- Passes the light of a status LED through the front of a laboratory instrument and holds that LED. It should look dark when the LED is off.
- Datum: the hole's axis and the inner face of the front wall.
- The wall is 3 mm thick here. Its hole is 20.2 mm across at the inner face and opens in a cone towards the user.
- The lens goes in from behind. It must not stand out of the wall or be able to fall out forwards.
- The LED is pushed in from behind: body 5 mm across and 7.6 mm long, with a 5.8 mm flange at its rear.
- No load but the LED's short leads. Room air at 18 to 26 °C; cleaned with water.
- Yearly need: 300.

Every feature is round about one axis, so I turn the lens from dark acrylic bar and polish it. A mould would not pay at 300 a year.

A nose of 20 mm diameter enters the 20.2 mm hole. It is 2 mm long in a 3 mm wall, so its face stays 1 mm below the outside. Behind it the body grows to 25 mm. That shoulder bears on the inner face by 2.4 mm all round, which stops the lens from coming through and gives the glue an area to hold.

The LED's seat is 5.1 mm wide and 8 mm deep. The LED's flange stops on the rear face with its tip 0.4 mm short of the bottom. The seat is 0.1 mm wider than the LED's body and does not grip it, so a bead of glue round the flange keeps the LED in. The lens is 12 mm long, so 4 mm of acrylic lies in front of the LED.

Isopropanol can craze acrylic, so the lens is to be cleaned with water only.

CAD program (build123d, mm):

```python
"""Lamp lens. The origin is on the axis, at the front face of the nose, 2 mm in front of the wall's inner face; z runs back into the instrument."""

from build123d import *

UP = (0, 0, 1)
RIGHT = (1, 0, 0)
BACK = (0, 1, 0)
CUT = Mode.SUBTRACT


def at(x, y, z, way=UP, x_dir=None):
    return Location(Plane((x, y, z), x_dir or (BACK if way[0] else RIGHT), way))


LAMP_D, LAMP_FACE, LAMP_L, LED_SEAT = 20, 2, 12, 8


def rod(d, z0, z1, places=((0, 0),), mode=Mode.ADD):
    with Locations(*places), Locations((0, 0, (z0 + z1) / 2)):
        Cylinder(d / 2, z1 - z0, mode=mode)


def holes(d, depth, places):
    rod(d, -depth, 0, places, CUT)


with BuildPart() as lens:
    rod(LAMP_D, 0, LAMP_L)
    rod(LAMP_D + 5, LAMP_FACE, LAMP_L)
    holes(5.1, LED_SEAT, [at(0, 0, LAMP_L)])

result = lens.part
```
